The outer shell of a toy robot's left thigh carries one side of the knee. Measure from the hip axis on the seam with the inner shell, which will follow your seam and screw places. The knee axis is 50 mm lower. There the shin's top stands inside the thigh with a flat face 19 mm out from the seam, 19.5 mm just below the axis, where it is the floor of a round recess, 19.4 mm across, about the knee axis, and a 9.45 mm hole in a wall 1.8 mm thick. The shin swings 12° each way, and must not drift sideways. Its outer skin starts 4 to 8 mm below the knee axis, from 23 mm ahead to 22 mm behind. A linkage pin, 12 mm ahead of the hip, ends 6 mm past the seam. From it a leg rod, 4 mm thick and up to 10 mm wide, runs down to the shin, with half its thickness on your side of the seam. In the worst case one leg carries 12 N. A separate hip cover will fit your outside. Plan for 100,000 a year, indoors.

A moulded journal, 9.1 mm across, turns in the shin's hole. Even if this side carried all 12 N, the pressure would be 12 / (9.1 × 1.8) = 0.7 MPa, so no separate bearing is needed. One of the three screws runs into the journal's middle and ties both shells together at the knee; the other two close the thigh above it.

Two ribs stand 0.3 mm off the shin's two faces, above and below the journal, and keep the shin centred.

At 12° the edge 21 mm behind the knee moves down by 4.4 mm. The hem is therefore cut about 6.5 mm above the knee axis at the back, and drops only at the front, where the knee cap hangs over the shin.

The shell is ABS, injection moulded with 1.8 mm walls. An 18 mm disc marks the knee outside, cored out behind round the journal, and two 3.1 mm holes take the hip cover's pegs.

Without more coring, the disc would show a sink mark in its middle: round its screw hole the journal is (9.1 − 2.1) / 2 = 3.5 mm thick, about twice the wall. The disc therefore has a round well in the middle of its outside, 5.5 mm across at its floor, which lies 21 mm out from the seam. Draft widens both journal and well outward, and leaves the journal (9.6 − 5.8) / 2 = 1.9 mm thick where it meets the disc. The screw ends 12 − 1.8 + 8 = 18.2 mm out, so its hole stops at 19.2 mm, which leaves the well a floor 1.8 mm thick. Round the screw the journal keeps its 3.5 mm, but a sink there is hidden in the shin and even all round, so the journal stays round where it turns.

CAD program (CadQuery, mm):

```python
"""Left thigh outer. Origin on the hip axis at the seam; x backward, y up, z outward from the seam."""

import math
import cadquery as cq

WALL = 1.8
DRAFT, SHUT = 1, 2  # on walls and bosses; on the borders of panels and trims
SUNK = 1.5  # how far a hull reaches below its parting
PIN_DRAFT = 0.6  # on bosses, ribs and core pins
RIB, PEG_D = 1.3, 3
BIG = (2.6, 8)
THIGH = 50
THIGH_ROWS = ((-60, -38, 21, 30, 2.6), (-42, -38, 21, 30, 2.6), (-30, -35.5, 21, 28, 2.5), (-14, -30, 21, 23, 2.4), (0, -24.5, 20, 19.5, 2.4))
THIGH_DOME = 20
KNEE_CAP = ((-76, -42, 10, 18, 2), (-62, -47.5, 10, 21, 2), (-48, -49, 10, 23, 2), (-36, -45.5, 10, 20.5, 2), (-22, -37.5, 10, 15, 2))
KNEE_CAP_EDGE = [(-60, -25.5), (-20, -26.5), (-20, -74), (-60, -74)]
THIGH_HEM = [(-60, -90), (-60, -67.5), (-42, -66.5, 4), (-31.5, -49), (-7, -48), (30, -42), (30, -90)]
KNEE_D = 18
KNEE_OUT = 33
KNEE_PIVOT = 9.1
KNEE_WELL = (5.5, 21)  # in the middle of the knee disc, against a sink mark: width and level of its floor
TONGUE_H = 19
KNEE_SEAT, KNEE_FLOAT = TONGUE_H + 0.5, 0.3  # the floor of the shin's recess under each knee disc; end play at each side
THIGH_SCREWS, COVER_PEGS = [(-22.5, -15, 3), (10, -28, 5), (0, -THIGH, 12)], [(-2.5, -22), (5, -20)]


def sin(angle):
    return math.sin(math.radians(angle))


def cos(angle):
    return math.cos(math.radians(angle))


def tan(angle):
    return math.tan(math.radians(angle))


def outline(points, z=0, inset=0):
    """A closed wire through corners (x, y) or (x, y, radius), drawn in by inset."""
    if sum(a[0] * b[1] - a[1] * b[0] for a, b in zip(points, [*points[1:], points[0]])) < 0:
        points = points[::-1]
    spots, bends = [cq.Vector(p[0], p[1], z) for p in points], []
    for k, (corner, here) in enumerate(zip(points, spots)):
        come, go = (here - spots[k - 1]).normalized(), (spots[(k + 1) % len(spots)] - here).normalized()
        turn = math.atan2(come.cross(go).z, come.dot(go))
        inward = cq.Vector(-come.y - go.y, come.x + go.x, 0).normalized()
        here = here + inward * (inset / math.cos(turn / 2))
        if len(corner) < 3:
            bends.append([here])
            continue
        r = max(corner[2] - math.copysign(1, turn) * inset, 0.15)
        reach = r * math.tan(abs(turn) / 2)
        bends.append([here - come * reach, here + inward * math.copysign(r / math.cos(turn / 2) - r, turn), here + go * reach])
    edges = []
    for bend, after in zip(bends, [*bends[1:], bends[0]]):
        if len(bend) > 1:
            edges.append(cq.Edge.makeThreePointArc(*bend))
        edges.append(cq.Edge.makeLine(bend[-1], after[0]))
    return cq.Wire.assembleEdges(edges)


def pad(points, wide, narrow, true_at, draft=DRAFT, inset=0):
    """An outline extruded from z = wide to z = narrow with draft."""
    way = math.copysign(1, narrow - wide)
    wires = [outline(points, z, inset + way * (z - true_at) * tan(draft)) for z in (wide, narrow)]
    return cq.Workplane(obj=cq.Solid.makeLoft(wires, True))


def hoop(profile, x=0, y=0):
    """A closed profile of (radius, height) revolved about an upright axis through x, y."""
    return cq.Workplane("XZ", origin=(x, y, 0)).polyline(profile).close().revolve(360, (0, 0, 0), (0, 1, 0))


def turned(profile, x=0, y=0):
    """A solid of revolution: its profile is closed along the axis."""
    return hoop([(0, profile[0][1]), *profile, (0, profile[-1][1])], x, y)


def post(x, y, d, wide, narrow, draft=DRAFT, true_at=None):
    """A round boss or pin that tapers from z = wide to z = narrow; d holds at true_at, or else at the narrow end."""
    way, true_at = math.copysign(1, narrow - wide), narrow if true_at is None else true_at
    return turned([(d / 2 + way * (true_at - z) * tan(draft), z) for z in sorted((wide, narrow))], x, y)


def section(t, a, b, h, n, lean, sunk):
    """A superellipse across a hull at t: from a to b at the parting and h high. n: 2 an ellipse, 4 nearly square."""
    mid, half = (a + b) / 2, (b - a) / 2
    lean = min(lean * h, 0.3 * half)
    turns = [k * math.pi / 200 for k in range(201)]
    rise = [math.sin(v) ** (2 / n) if 0 < k < 200 else 0 for k, v in enumerate(turns)]
    fine = [(mid + (half - lean * r) * math.copysign(abs(math.cos(v)) ** (2 / n), math.cos(v)), h * r - sunk) for v, r in zip(turns, rise)]
    run = [0]
    for p, q in zip(fine, fine[1:]):
        run.append(run[-1] + math.dist(p, q))
    inner = []
    for k in range(1, 12):
        s = run[-1] * k / 12
        i = max(j for j, length in enumerate(run) if length <= s)
        inner.append([p + (q - p) * (s - run[i]) / (run[i + 1] - run[i]) for p, q in zip(fine[i], fine[i + 1])])
    points = [cq.Vector(u, t, z) for u, z in (fine[0], *inner, fine[-1])]
    ways = [cq.Vector(-lean, 0, way * h).normalized() * (run[-1] / 12) for way in (1, -1)]
    spline = cq.Edge.makeSpline(points, tangents=ways, parameters=[float(k) for k in range(13)], scale=False)
    return cq.Wire.assembleEdges([spline, cq.Edge.makeLine(points[-1], points[0])])


def hull(rows, grow=0, end=0, count=20):
    """A smooth half body along y through rows (y, x0, x1, height, fullness), grown by grow. It reaches a little below the parting.
    end: the depth of a dome that closes that end."""
    rows = [(t, a, b, h + SUNK, n) for t, a, b, h, n in rows]
    if end:
        t, a, b, h, n = rows[-1]
        rows += [(t + end * sin(v), *((a + b) / 2 + s * (b - a) / 2 * cos(v) for s in (-1, 1)), h * cos(v), n) for v in (25, 45, 62, 76, 87)]
    steps = [math.hypot(q[0] - p[0], max(abs(v - u) for u, v in zip(p[1:4], q[1:4]))) for p, q in zip(rows, rows[1:])]
    rates = [[(v - u) / h for u, v in zip(p, q)] for p, q, h in zip(rows, rows[1:], steps)]
    slopes = [rates[0], *([2 * p * q / (p + q) if p * q > 0 else 0 for p, q in zip(u, v)] for u, v in zip(rates, rates[1:])), rates[-1]]

    def row(s):
        k = 0
        while k < len(steps) - 1 and s > steps[k]:
            s, k = s - steps[k], k + 1
        f, h = s / steps[k], steps[k]
        return [(1 + 2 * f) * (1 - f) ** 2 * u + f * (1 - f) ** 2 * h * p + f * f * (3 - 2 * f) * v + f * f * (f - 1) * h * q
                for u, v, p, q in zip(rows[k], rows[k + 1], slopes[k], slopes[k + 1])]

    wires, total = [], sum(steps)
    for i in range(count):
        s = total * (i / (count - 1) - 0.06 * sin(360 * i / (count - 1)))  # sections lie closer toward the ends
        (t, a, b, h, n), before, after = row(s), row(max(s - 2, 0)), row(min(s + 2, total))
        tilts = [math.atan2(way * (after[k] - before[k]), after[0] - before[0]) for k, way in ((1, -1), (2, 1), (3, 1))]
        t -= grow * math.sin(max(tilts, key=abs))
        a, b, h = (v + way * grow * math.cos(tilt) for v, way, tilt in zip((a, b, h), (-1, 1, 1), tilts))
        wires.append(section(t, a, b, h + 0.02 * grow, n, tan(DRAFT), SUNK + 0.02 * grow))
    return cq.Workplane(obj=cq.Solid.makeLoft(wires))


def height(body, x, y):
    """Where a body's top lies over x, y."""
    line = cq.Edge.makeLine(cq.Vector(x, y, -50), cq.Vector(x, y, 100))
    return max(v.Z for v in line.intersect(body.val()).Vertices())


def rib(x0, y0, x1, y1, low, high):
    """A rib that hangs from the wall down to low."""
    return pad([(x0, y0), (x1, y0), (x1, y1), (x0, y1)], high, low, low, PIN_DRAFT)


def tube(x, y, d, hole, low, high=50):
    """A hollow boss that hangs from the wall down to low."""
    return hoop([(hole / 2, low), (d / 2, low), (d / 2 + (high - low) * tan(DRAFT), high), (hole / 2 - (high - low) * tan(PIN_DRAFT), high)], x, y)


def knee_cap(inset=0):
    return hull(KNEE_CAP, -inset, count=12).intersect(pad(KNEE_CAP_EDGE, -4, 60, 18, SHUT, inset))


knee = (0, -THIGH)
thigh_hull = hull(THIGH_ROWS, end=THIGH_DOME)

skin = (
    thigh_hull
    .union(knee_cap())
    .cut(pad(THIGH_HEM, 45, -5, 15))
    .union(turned([(KNEE_D / 2 + 0.5, -1), (KNEE_D / 2, KNEE_OUT - 1.5), (KNEE_D / 2 - 1.5, KNEE_OUT), (5, KNEE_OUT), (4.6, KNEE_OUT - 0.7)], *knee))
    .cut(post(*knee, KNEE_WELL[0], 40, KNEE_WELL[1]))
)

room = (
    hull(THIGH_ROWS, -WALL, THIGH_DOME)
    .union(knee_cap(WALL))
    .union(post(*knee, KNEE_D + 1.4, -3, TONGUE_H + 3))
    .union(post(*knee, KNEE_D - 2 * WALL, 10, KNEE_OUT - 2.5))
)
# thrust ribs over and under the knee's journal keep the shin in the middle
for way, face in ((1, TONGUE_H), (-1, KNEE_SEAT)):
    room = room.cut(rib(-RIB / 2, way * (KNEE_PIVOT / 2 - 0.5) - THIGH, RIB / 2, way * (KNEE_D / 2 - 1) - THIGH, face + KNEE_FLOAT, KNEE_OUT))
# the journal, and a post that ends its screw hole under the well's floor
room = room.cut(tube(*knee, KNEE_PIVOT, 3.2, TONGUE_H - 3.5)).cut(post(*knee, 4, 55, KNEE_WELL[1] - WALL))
for x, y in COVER_PEGS:
    top = height(thigh_hull, x, y)
    room = room.union(post(x, y, PEG_D + 0.1, top - 8, top + 4, PIN_DRAFT, true_at=top))
# bosses with pilot holes of 0.8 d
for x, y, z in THIGH_SCREWS:
    room = room.cut(tube(x, y, round(2.1 * BIG[0], 1), round(0.8 * BIG[0], 1), z))

below = cq.Workplane("XY").box(800, 900, 90, centered=(True, True, False)).translate((0, 0, -90))

result = skin.cut(room).cut(below)
```
